- Part of a robot's intake roller: a wheel body whose small free rollers slide a ball sideways, toward the robot's middle, while the wheel pulls it in.
- Shaft: hexagon, 7 across flats, through the centre; up to 1.07 N m at stall, 746 rpm.
- Six rollers, each 11 across and 17 long with a rubber tyre, lie at 45 degrees to the shaft.
- Each runs on a steel pin, 2.5 across and 24 long, which this part holds.
- Neighbours on the shaft leave 24 mm of length. Nothing may stand beyond 24 mm radius, and the rollers must touch the ball before the body does.
- Dust and floor fluff get in.
- Four a year, all of this hand.

Six slanted pockets round a hub would need many set-ups on a mill. Printed in PETG they cost nothing extra, and the opposite hand is a mirrored file.

The body is 44.4 across and 24 wide, with 3 mm chamfers. The rollers sit on a 17.7 mm radius, so at mid-length they reach 23.2 and stand 1 mm proud of the body. Their slant carries the ends further out: the tyres, 15 long, reach 23.9 there, just within the limit. On an 18 mm radius they would reach 24.2, 0.2 beyond it.

Each pocket is 12.2 wide and 17.6 long. That leaves 0.6 mm round the roller and 0.3 at each end, and fluff can fall out through the open side. Between pocket and shaft more than 7 mm of plastic remains, and between neighbouring pockets 1.2 at the thinnest.

The pin holes are 2.48 for a press fit. Each opens to the outside at one end only: the pin goes in there, through the roller, and stops at the blind end. The hexagon bore is 7.25, since a printed bore comes out tight.

The model, in FreeCAD:

```python
"""Vector body right."""

import math

import FreeCAD as App
import Part
from FreeCAD import Vector

HEX_PRINTED = 7.25
VECTOR_W, VECTOR_BODY_D, VECTOR_EDGE = 24, 44.4, 3
VECTOR_ROLLERS, VECTOR_ROLLER_D, VECTOR_ROLLER_L, PIN_D, PIN_L = 6, 11, 17, 2.5, 24
VECTOR_CIRCLE = 17.7  # keeps the ends of the slanted tyres within 24 of the shaft's axis


def polar(r, angle):
    return Vector(r * math.cos(math.radians(angle)), r * math.sin(math.radians(angle)), 0)


def hexagon(across_flats):
    """A shaft's section, with a flat toward +x."""
    points = [polar(across_flats / math.sqrt(3), 30 + 60 * k) for k in range(6)]
    return Part.Face(Part.makePolygon(points + points[:1]))


def roller_places(count, radius, hand):
    """The rollers of a mecanum wheel about z; each place has its z along the roller and its x outward."""
    slant = App.Placement(Vector(radius, 0, 0), App.Rotation(Vector(1, 0, 0), 45 * hand))
    return [
        App.Placement(Vector(0, 0, 0), App.Rotation(Vector(0, 0, 1), k * 360 / count)) * slant
        for k in range(count)
    ]


PIN_SEAT = PIN_D - 0.02


def roller_pocket():
    """The room for one roller, along z and open toward +x."""
    r = (VECTOR_ROLLER_D + 1.2) / 2
    z = -(VECTOR_ROLLER_L / 2 + 0.3)
    a, b = Vector(0, r, z), Vector(0, -r, z)
    c, d = Vector(VECTOR_ROLLER_D, -r, z), Vector(VECTOR_ROLLER_D, r, z)
    profile = Part.Wire([
        Part.Arc(a, Vector(-r, 0, z), b).toShape(),
        Part.LineSegment(b, c).toShape(),
        Part.LineSegment(c, d).toShape(),
        Part.LineSegment(d, a).toShape(),
    ])
    return Part.Face(profile).extrude(Vector(0, 0, -2 * z))


def make_vector_body(hand):
    places = roller_places(VECTOR_ROLLERS, VECTOR_CIRCLE, hand)
    body = Part.makeCylinder(VECTOR_BODY_D / 2, VECTOR_W, Vector(0, 0, -VECTOR_W / 2))
    body = body.makeChamfer(VECTOR_EDGE, [e for e in body.Edges if isinstance(e.Curve, Part.Circle)])

    pocket = roller_pocket()
    for place in places:
        body = body.cut(pocket.transformed(place.toMatrix()))

    pin = Part.makeCylinder(PIN_SEAT / 2, 1.5 * PIN_L, Vector(0, 0, -PIN_L / 2))
    for place in places:
        body = body.cut(pin.transformed(place.toMatrix()))

    shaft = hexagon(HEX_PRINTED).extrude(Vector(0, 0, 2 * VECTOR_W))
    shaft.translate(Vector(0, 0, -VECTOR_W))
    return body.cut(shaft).removeSplitter()


result = make_vector_body(-1)
Part.show(result)
```
